Each hirer of this show robot puts its slogan on the chest. The panel that carries the slogan plate sits between the two breast covers.

Measured from the robot's centre line and the floor, forward negative:

- Slogan plate: 100 × 33 × 3 mm, flat, bonded on; centre at height 1413, rear face upright at y −142.
- Covers around it: the one below ends at height 1380, the one above starts at 1448. The side covers start at x ±62 at the bottom and ±60 at the top. Seams of 1 mm.
- The surrounding skin bulges to y −141 in the middle and falls away sideways.
- Mounting tray: front face at y −11, with 4.5 mm holes at x ±40, height 1413, reached only from behind.
- A stumbling visitor can lean on it with 250 N.
- Indoors, painted, 20 robots a year.

A flat plate on a bulging chest would rock on its middle. The panel therefore grows a flat pad, 104 × 37 mm, with its face at y −142; that is 2 mm more than the slogan plate on every side.

The rest is a 3 mm skin that continues the torso's curve, 66 mm high and 122 mm wide at the bottom. I sinter it in PA12 and paint it, since 20 a year can't carry a mould.

The tray is far behind, so two 13 mm bosses about 125 mm long reach back to it, each with an M4 insert for a screw from behind. The visitor's 250 N gives 125 N a boss, or 1.1 MPa. Slenderness matters more: with E at 1,700 MPa and one end free, such a post buckles at about 370 N, which is more than the whole 250 N on one boss.

Two raised ribs, 1.5 mm high, run across above and below the pad.

CAD program (CadQuery, mm):

```python
"""Sternum panel."""

import math
import cadquery as cq

SPINE_Y = 12
WALL = 3
SEAM = 1
LIP = 10
LIP_RISE = 1.5
INSERT_D = 4 + 2 * 0.5
INSERT_LENGTH = 8
BOSS = 12

SPINE = 40  # side of the square steel tube whose front face carries the tray
TRAY_T = 3
TRAY_FRONT = SPINE_Y - SPINE / 2 - TRAY_T
FRONT_BOSSES = [(40, 1413), (-40, 1413)]

# z, half width, y0, y1
TORSO_ROWS = [(1080, 135, -118, 106), (1150, 137, -121, 107), (1230, 142, -125, 111), (1315, 153, -130, 116), (1360, 174, -136, 119), (1410, 195, -141, 122), (1455, 201, -142, 123), (1505, 200, -141, 123), (1575, 196, -139, 121)]
TORSO_MID = 4
TORSO_FULLNESS = (2.5, 2.1)
RIDGE_Z = 1447
STERNUM_Z = 1380
TORSO_FACETS = [
    ((0, -139, RIDGE_Z), (0, -0.82, 0.57)),
    *(((s * 57, -139, RIDGE_Z), (s * 0.23, -0.8, 0.55)) for s in (1, -1)),
]
COLLAR_X = 59
BREAST_X = 61
PLAQUE = (100, 33)
PLAQUE_Y = -142
PLAQUE_Z = 1413
STERNUM_LIPS = (1387, 1439)


def section(z, half, y0, y1, n, mid):
    """The outline at height z: half wide to each side at y = mid, y0 to y1 deep; n (behind, before) is 2 for an ellipse and more for a fuller shape."""
    edges = []
    for deep, power in zip((y1 - mid, y0 - mid), n):
        turns = [k * math.pi / 400 for k in range(401)]
        rise = [abs(math.sin(t)) ** (2 / power) if 0 < k < 400 else 0 for k, t in enumerate(turns)]
        fine = [cq.Vector(half * math.copysign(abs(math.cos(t)) ** (2 / power), math.cos(t)), mid + deep * r, z) for t, r in zip(turns, rise)]
        run = [0]
        for a, b in zip(fine, fine[1:]):
            run.append(run[-1] + (b - a).Length)
        points = [fine[0]]
        for k in range(1, 12):
            s = run[-1] * k / 12
            i = sum(r <= s for r in run) - 1
            points.append(fine[i] + (fine[i + 1] - fine[i]) * ((s - run[i]) / (run[i + 1] - run[i])))
        points.append(fine[-1])
        ways = [cq.Vector(0, way * deep, 0).normalized() * (run[-1] / 12) for way in (1, -1)]
        edges.append(cq.Edge.makeSpline(points, tangents=ways, parameters=[float(k) for k in range(13)], scale=False))
    return cq.Wire.assembleEdges(edges)


def even(rows, count):
    """Rows at even steps, on curves that pass through the given ones and never overshoot them."""
    steps = [math.hypot(b[0] - a[0], max(abs(v - u) for u, v in zip(a[1:], b[1:]))) for a, b in zip(rows, rows[1:])]
    rates = [[(v - u) / h for u, v in zip(a, b)] for a, b, h in zip(rows, rows[1:], steps)]
    slopes = [rates[0], *([2 * p * q / (p + q) if p * q > 0 else 0 for p, q in zip(a, b)] for a, b in zip(rates, rates[1:])), rates[-1]]
    out = []
    for i in range(count):
        s, k = i * sum(steps) / (count - 1), 0
        while k < len(steps) - 1 and s > steps[k]:
            s, k = s - steps[k], k + 1
        t, h = s / steps[k], steps[k]
        out.append([(1 + 2 * t) * (1 - t) ** 2 * a + t * (1 - t) ** 2 * h * p + t * t * (3 - 2 * t) * b + t * t * (t - 1) * h * q for a, b, p, q in zip(rows[k], rows[k + 1], slopes[k], slopes[k + 1])])
    return out


def smooth(rows, n, mid, inset=0, count=16):
    """A flowing upright solid through the rows. With an inset it lies that far inside, and runs past both ends."""
    rows = even(rows, count)

    def slope(k, i):
        a, b = rows[max(k - 1, 0)], rows[min(k + 1, count - 1)]
        return (b[i] - a[i]) / (b[0] - a[0])

    rows = [[r[0], *(r[i] + way * inset * math.hypot(1, slope(k, i)) for i, way in ((1, -1), (2, 1), (3, -1)))] for k, r in enumerate(rows)]
    rows[0][0] -= 0.3 * inset
    rows[-1][0] += 0.3 * inset
    return cq.Workplane(obj=cq.Solid.makeLoft([section(*r, n, mid) for r in rows]))


def torso_solid(inset=0):
    """The torso less what lies outside each facet (point, outward normal)."""
    solid = smooth(TORSO_ROWS, TORSO_FULLNESS, TORSO_MID, inset)
    for point, normal in TORSO_FACETS:
        facet = cq.Workplane(cq.Plane(origin=point, normal=normal)).workplane(offset=-inset)
        solid = solid.cut(facet.rect(1200, 1200).extrude(400))
    return solid


def bead(solid, z, half, d, rise):
    """A round strand of diameter d across the front at height z; its centre lies rise outside the solid's skin."""
    spots = []
    for k in range(9):
        x = half * (k / 4 - 1)
        ray = cq.Edge.makeLine(cq.Vector(x, 0, z), cq.Vector(x, -200, z))
        hit = min((v.Center() for v in ray.intersect(solid).Vertices()), key=lambda p: p.y)
        face = solid.facesIntersectedByLine((x, 0, z), (0, -1, 0), direction="AlongAxis")[0]
        normal = face.normalAt(hit)
        spots.append(hit + normal * (rise * math.copysign(1, -normal.y)))
    path = cq.Edge.makeSpline(spots)
    start = cq.Plane(origin=path.startPoint(), normal=path.tangentAt(0))
    return cq.Workplane(start).circle(d / 2).sweep(path)


torso = torso_solid()
torso_core = torso_solid(WALL / 2)

# A piece of the torso's wall, before the side seam
panel = (
    cq.Workplane("XZ", origin=(0, SPINE_Y - SEAM / 2, 0))
    .polyline([(BREAST_X, STERNUM_Z + SEAM), (COLLAR_X, RIDGE_Z), (-COLLAR_X, RIDGE_Z), (-BREAST_X, STERNUM_Z + SEAM)])
    .close()
    .extrude(200)
    .intersect(torso)
    .cut(torso_solid(WALL))
)

# The bosses that reach to the tray, with heat-set inserts
seats = cq.Workplane("XZ", origin=(0, TRAY_FRONT, 0)).pushPoints(FRONT_BOSSES)
panel = panel.union(seats.circle((BOSS + 1) / 2).extrude(200).intersect(torso_core))
panel = panel.cut(seats.circle(INSERT_D / 2).extrude(INSERT_LENGTH + 2))

# The flat pad behind the plaque
pad = (
    cq.Workplane("XZ", origin=(0, -120, PLAQUE_Z))
    .rect(PLAQUE[0] + 4, PLAQUE[1] + 4)
    .extrude(-120 - PLAQUE_Y)
    .cut(torso_core)
)
panel = panel.union(pad)

for z in STERNUM_LIPS:
    panel = panel.union(bead(torso.val(), z, 56, LIP, LIP_RISE - LIP / 2))

result = panel
```
